- Housing of a five-pin Euro profile half cylinder for cold-room latches; 20,000 a year.
- Datum: rear face and barrel axis.
- DIN 18252 profile: barrel 17 mm, web 10 mm, height 33 mm. M5 thread across the web, 10 mm from the rear, 19 mm below the axis.
- Plug: 12.94 mm finished, 0.05 mm running clearance, tail starting at 0.2 mm. Its 14.5 mm collar faces the front at 40.56 mm; its 15 mm retaining clip has its front face at 14.94 mm. End play 0.12 mm, shared equally.
- Cam on the plug: from 5.3 to 13.8 mm, sweeping 15 mm radius, full circle.
- Five spring-loaded pin stacks, 2.9 mm across with 0.1 mm play, at 18.3 to 34.3 mm in steps of 4, running down the web. Plugs of 3.05 mm close their outer ends.
- 1.5 N·m on the key; condensation, -40 °C.

The section is constant, so I have free-cutting brass drawn to the profile and machine only ends, holes and slot. Nickel plating, 5 µm thick, faces the damp.

The bore is 13.00 mm, which plating brings to 12.99 for the 0.05 mm clearance. It is reamed last, to clear the burrs of slot and chambers. The front face at 40.5 mm and the slot's front wall at 15 mm each leave 0.06 mm to collar and clip.

The slot runs from 5 to 15 mm, which leaves a 5 mm rear wall as the tail's bearing. Its floor, 15.5 mm below the axis, clears the cam by 0.5 mm and leaves 1 mm above the M5 hole, less at the hole's countersunk mouths. That bridge is the weak place, and the standard fixes it.

The chambers are 3 mm, drilled from the underside into the bore. Their mouths are countersunk to 3.4 mm to lead in the closing plugs.

The model, in OpenSCAD:

```openscad
// Body.

$fn = 96;
eps = 0.01;

BARREL_D = 17;  // Euro profile, DIN 18252
WEB_W = 10;
HEIGHT = 33;
SCREW_D = 5;  // M5 fixing thread, DIN 18252
SCREW_X = 10;
SCREW_DROP = 19;
SCREW_SINK_D = 5.8;  // on both sides
LENGTH = 40.5;
ROOT_R = 0.5;
EDGE = 0.3;
SLOT_W = 10;
SLOT_DROP = 15.5;
BORE_D = 13;
CHAMBER_D = 3;
CHAMBER_FIRST = 6.2;
CHAMBER_PITCH = 4;
CHAMBER_SINK_D = 3.4;
WEB_END = HEIGHT - BARREL_D / 2;
CODE = "CBCDA";  // sizes of the key pins, from the shoulder on
PIN_X = [for (i = [0 : len(CODE) - 1]) LENGTH - CHAMBER_FIRST - i * CHAMBER_PITCH];

// centre of the root fillet between barrel and web
ROOT_Y = WEB_W / 2 + ROOT_R;
ROOT_Z = -sqrt(pow(BARREL_D / 2 + ROOT_R, 2) - pow(ROOT_Y, 2));

// rod along X with chamfered ends
module rod(d, length) {
    rotate([0, 90, 0])
        hull() {
            cylinder(d = d - 2 * EDGE, h = length);
            translate([0, 0, EDGE])
                cylinder(d = d, h = length - 2 * EDGE);
        }
}

// cutter along X that flares at both ends, to chamfer the edges it leaves
module flared_cutter(d, length) {
    r = d / 2;
    flare = r + EDGE + eps;
    rotate([0, 90, 0])
        rotate_extrude()
            polygon([
                [0, -eps], [flare, -eps], [r, EDGE],
                [r, length - EDGE], [flare, length + eps], [0, length + eps]
            ]);
}

// 90 degree countersunk hole, from the origin up
module csk_hole(d, sink_d, depth) {
    translate([0, 0, -eps]) {
        cylinder(d = d, h = depth + eps);
        cylinder(r1 = sink_d / 2 + eps, r2 = 0, h = sink_d / 2 + eps);
    }
}

module euro_profile(length) {
    rod(BARREL_D, length);
    hull()
        for (z = [-WEB_W / 2, -WEB_END + WEB_W / 2])
            translate([0, 0, z])
                rod(WEB_W, length);

    // root fillets
    difference() {
        rotate([90, 0, 90])
            linear_extrude(length)
                polygon([[0, 0], [-ROOT_Y, ROOT_Z], [ROOT_Y, ROOT_Z]]);
        for (side = [1, -1])
            translate([0, side * ROOT_Y, ROOT_Z])
                flared_cutter(2 * ROOT_R, length);
    }
}

module body() {
    difference() {
        euro_profile(LENGTH);

        flared_cutter(BORE_D, LENGTH);

        translate([SCREW_X - SLOT_W / 2, -BARREL_D / 2 - eps, -SLOT_DROP])
            cube([SLOT_W, BARREL_D + 2 * eps, HEIGHT]);

        for (side = [1, -1])
            translate([SCREW_X, side * WEB_W / 2, -SCREW_DROP])
                rotate([side * 90, 0, 0])
                    csk_hole(SCREW_D, SCREW_SINK_D, WEB_W);

        for (x = PIN_X)
            translate([x, 0, -WEB_END])
                csk_hole(CHAMBER_D, CHAMBER_SINK_D, WEB_END);
    }
}

body();
```
